Design the rear closure for a 20 mm air cylinder, two to a machine and 6,000 a year. Dimensions run from the closure's outer face into the cylinder.

1. A 22 x 1 circlip holds the outer face at 0.
2. The housing is 22 mm wide down to 2.0, then 20 mm, with a lead-in cone that ends at 2.7.
3. Sealing is by an O-ring 17.5 x 1.5.
4. Air enters through a 2 mm hole in the bore's wall, centred at 7.5, and must flow freely.
5. The piston rod's tip comes back to 10.4, or to 9.4 when the end stop is squeezed. It must never touch.
6. Pressure is 0.7 MPa, proof 1.05 MPa, at -10 to 60 °C.

Nothing slides in this closure and the thrust is only 1.05 × 314 mm² = 330 N at proof. At 6,000 a year a moulded acetal cap comes out with its O-ring groove finished, formed by two slides.

The 21.8 mm flange is 1.7 thick and stays 0.3 mm off the housing's step. The groove runs from 2.8 to 4.8, past the lead-in cone, and squeezes the cord by 20%. The 19.8 mm land ends at 5.8, before the air hole begins at 6.5. From there a 17 mm nose leaves a 1.5 mm ring for the air.

The cap ends at 7.8. A gate stub of up to 0.5 mm in the middle of the nose still clears the rod by 1.1 mm. The back is hollow, with about 2 mm of wall under the groove and a 2.4 mm floor, so it cools more evenly. The floor sees 0.75 × 1.05 × 6.7² / 2.4² = 6 MPa.

CAD program (build123d, mm):

```python
"""Head cap."""

import math
from build123d import *

BORE = 20
LEAD = 0.3  # chamfer on the land's inner end, radius in the corners of flange and groove
CORNER_R = 0.5
MOUTH_D = 22
O_GROOVE_D = 17.6
O_GROOVE_W = 2
CAP_FLANGE_T, CAP_GROOVE_Z, CAP_LAND_Z, CAP_L = 1.7, 2.8, 5.8, 7.8  # the nose ends 2.6 short of the rod's tip, 1.6 with the end stop squeezed
CAP_PLAY, CAP_NOSE_D, CAP_HOLLOW_D, CAP_FLOOR, DRAFT = 0.2, 17, 13.4, 2.4, 1


def near(sketch, *points):
    """The corners of a sketch that lie nearest to these points."""
    return [sketch.vertices().sort_by_distance((*point, 0))[0] for point in points]


slope = math.tan(math.radians(DRAFT))
flange, land, nose, hollow, floor = (MOUTH_D - CAP_PLAY) / 2, (BORE - CAP_PLAY) / 2, CAP_NOSE_D / 2, CAP_HOLLOW_D / 2, CAP_L - CAP_FLOOR
with BuildPart() as cap:
    with BuildSketch(Plane.XZ) as section:
        Polygon((hollow, 0), (flange, 0), (flange, CAP_FLANGE_T), (land, CAP_FLANGE_T), (land, CAP_GROOVE_Z), (O_GROOVE_D / 2, CAP_GROOVE_Z),
                (O_GROOVE_D / 2, CAP_GROOVE_Z + O_GROOVE_W), (land, CAP_GROOVE_Z + O_GROOVE_W), (land, CAP_LAND_Z), (nose, CAP_LAND_Z),
                (nose - slope * (CAP_L - CAP_LAND_Z), CAP_L), (0, CAP_L), (0, floor), (hollow - slope * floor, floor), align=None)
        fillet(near(section, (hollow, floor), (nose, CAP_L)), 1)
        fillet(near(section, (nose, CAP_LAND_Z)), CORNER_R)
        fillet(near(section, (land, CAP_FLANGE_T), (O_GROOVE_D / 2, CAP_GROOVE_Z), (O_GROOVE_D / 2, CAP_GROOVE_Z + O_GROOVE_W)), LEAD)
        chamfer(near(section, (land, CAP_LAND_Z)), LEAD)
    revolve(axis=Axis.Z)

result = cap.part
```
